- Decorates the right rear corner of a robotic mower, where the bumper has a plain flat facet beside the carrying handle. It should look technical and hide how it is held.
- Datum: the facet's top corner beside the handle; first number outward along the top edge, second down the facet, in mm.
- Free flat: (0, 0), (0, 4), (15, 45), (52, 57), (63, 21), (76, 0). The rounded corner of the handle's opening bites into its inner edge, as far as (14, 33); the part may overhang it there by 2.
- The facet has one round pocket, 6 across and 0.8 deep, at (38, 5). Otherwise it is smooth.
- No load but knocks from hedges, and hands that reach for the handle.
- Sun, rain, hose.
- 20,000 a year, with a mirrored one for the other corner.

Nothing loads this piece, so looks and a clean front decide it. I mould it in ASA, which stands the sun, and bond its flat back to the facet, so no screw or clip shows.

The outline follows the facet: 72 mm along the top, 40 mm high, narrowing downward. At the corner of the handle's opening it overhangs by about 1.4 mm. It is 3.4 mm thick, and its edges lean 12 degrees from square. That frees them from the mould but leaves a steep step where hands reach for the handle, and sharp rims would scratch them. So the front rim has a radius of 1 mm. The back rim has one of 0.5 mm, for the fingers that meet it where it overhangs the opening. It runs all round, which keeps the mould's parting line level and costs the bond 0.6 mm along its edge.

The face is sunk by 0.6 mm inside a border and filled with a honeycomb: hexagons 6.9 mm across flats at a pitch of 9.5 mm, which leaves webs of 2.6 mm. The cells stop 1.3 mm above the back. That floor keeps the bond area whole and hides the adhesive. Cells that meet the border are cut off along it. Their walls are 1.5 mm deep. If they stood upright, the plastic would shrink onto the mould's hexagons, and stick there or scuff the front. So the cells narrow toward their floor by 3 degrees a side, to 6.7 mm across flats.

The plastic enters from the back, so the front has no gate mark. The stub that remains lies in the facet's pocket, and the back can sit flat. The pocket reaches 0.6 mm past the flat back, under the rounded top rim, so I fill it with adhesive to keep the rain out.

The part in CadQuery (millimetres):

```python
"""Right trim, its back on z = 0.

The origin lies in line with the facet's top edge, 93 mm outward from the brief's datum and 17 mm past the edge's outer end; x runs outward, y up the facet, z out of it.
"""

import math
import cadquery as cq

TRIM = [(10, -2, 2), (82, -2, 2), (66, -42, 3), (42, -42, 3), (29, -34, 3)]  # along the corner facet, and up it
TRIM_CELL = 9.5


def tan(degrees):
    return math.tan(math.radians(degrees))


def offset_corners(corners, inset):
    """The outline moved inward."""
    points = [cq.Vector(x, y) for x, y, _ in corners]
    out = []
    for k, (point, corner) in enumerate(zip(points, corners)):
        come, go = (point - points[k - 1]).normalized(), (points[(k + 1) % len(points)] - point).normalized()
        moved = point + (go - come) * (inset / abs(come.cross(go).z))
        out.append((moved.x, moved.y, max(corner[2] - inset, 0.4)))
    return out


def rounded(corners, z=0, inset=0):
    """The closed wire of an outline, with its corner radii."""
    corners = offset_corners(corners, inset)
    points = [cq.Vector(x, y) for x, y, _ in corners]
    turns = []
    for k, (point, corner) in enumerate(zip(points, corners)):
        back, on = (points[k - 1] - point).normalized(), (points[(k + 1) % len(points)] - point).normalized()
        half = back.getAngle(on) / 2
        leg, rise = corner[2] / math.tan(half), corner[2] * (1 / math.sin(half) - 1)
        turns.append((point + back * leg, point + (back + on).normalized() * rise, point + on * leg))
    first = turns[-1][2]
    outline = cq.Workplane("XY", origin=(0, 0, z)).moveTo(first.x, first.y)
    for start, middle, end in turns:
        outline = outline.lineTo(start.x, start.y).threePointArc((middle.x, middle.y), (end.x, end.y))
    return outline.close().val()


def prism(corners, z0, z1, inset, draft):
    """An outline drawn from z0 to z1, narrowing by the draft on its way."""
    wires = [rounded(corners, z0, inset), rounded(corners, z1, inset + abs(z1 - z0) * tan(draft))]
    return cq.Workplane(obj=cq.Solid.makeLoft(wires, True))


side = -1

plan = [((u + 11) * side, v, r) for u, v, r in TRIM]
row = TRIM_CELL * math.sqrt(3) / 2
cells = [(side * (32 + i * row), -12 - (j + i % 2 / 2 - 0.5) * TRIM_CELL) for i in range(7) for j in range(4)]

trim = (
    prism(plan, 0, 3.4, 0, 12)
    .faces(">Z").edges().fillet(1)  # hands reach past both rims for the handle
    .faces("<Z").edges().fillet(0.5)
    .cut(prism(plan, 4, 2.8, 3.6, 20))
)

# the cells narrow toward their floor, so that they leave the mould
pockets = (
    cq.Workplane("XY", origin=(0, 0, 3.3))
    .pushPoints(cells)
    .polygon(6, 2 * TRIM_CELL * 0.42)
    .extrude(-2, taper=3)
    .intersect(prism(plan, 3.3, 1.3, 5.6, 3))
)

result = trim.cut(pockets)
```
